We need the loose disc that shifts air between the hot and cool sides of a flat round chamber. A magnet above lifts it and its own weight drops it; nothing guides it.

Datum is the hot floor. The chamber is 94 mm across, 93.6 mm at the top. Lower stops stand at 0.7 mm on a 60 mm circle, upper stops at 11.2 mm on a 70 mm circle. The disc must travel 3.5 mm, shift at least 20 cm³ each way, and let that air pass round its edge.

It carries a bought magnet, 8 mm across and 1 mm thick, 0.38 g, flush with its upper face, under a 0.05 g adhesive film. The pull is 0.040 N with the disc down and must lift it; at 0.008 N with the disc up, it must fall. The floor reaches 95 °C. One goes in each engine, 50,000 a year.

Weight decides this part: it must lie well between 0.008 and 0.040 N. The stops are 10.5 mm apart, so 3.5 mm of travel leaves a thickness of 7 mm. At 88 mm across, the disc shifts 21.3 cm³ and leaves a gap of about 3 mm all round.

That is 42.4 cm³ of material. Cross-linked PP foam of 30 kg/m³ makes it 1.27 g; with magnet and film it comes to 1.7 g, or 0.017 N. The lift is then over twice the weight, and the pull at the top under half of it. This foam is rated for 120 °C.

A steel-rule die cuts the disc from sheet. A router sinks a flat pocket 1 mm deep, so the magnet lies flush. It is 7.8 mm across, and the foam grips the 8 mm magnet until the film goes on. The upper edge is rounded to 1.5 mm.

CAD program (CadQuery, mm):

```python
"""Displacer. Its underside lies on z = 0, which is 0.7 mm above the hot floor when the disc is down."""

import cadquery as cq

DISPLACER_D, DISPLACER_T, DISPLACER_EDGE = 88, 7, 1.5
DISPLACER_MAGNET_T = 1
FOAM_POCKET = 7.8

displacer = (
    cq.Workplane("XY")
    .circle(DISPLACER_D / 2)
    .extrude(DISPLACER_T)
    .faces(">Z")
    .edges()
    .fillet(DISPLACER_EDGE)
    .faces(">Z")
    .workplane()
    .hole(FOAM_POCKET, DISPLACER_MAGNET_T)
)

result = displacer
```
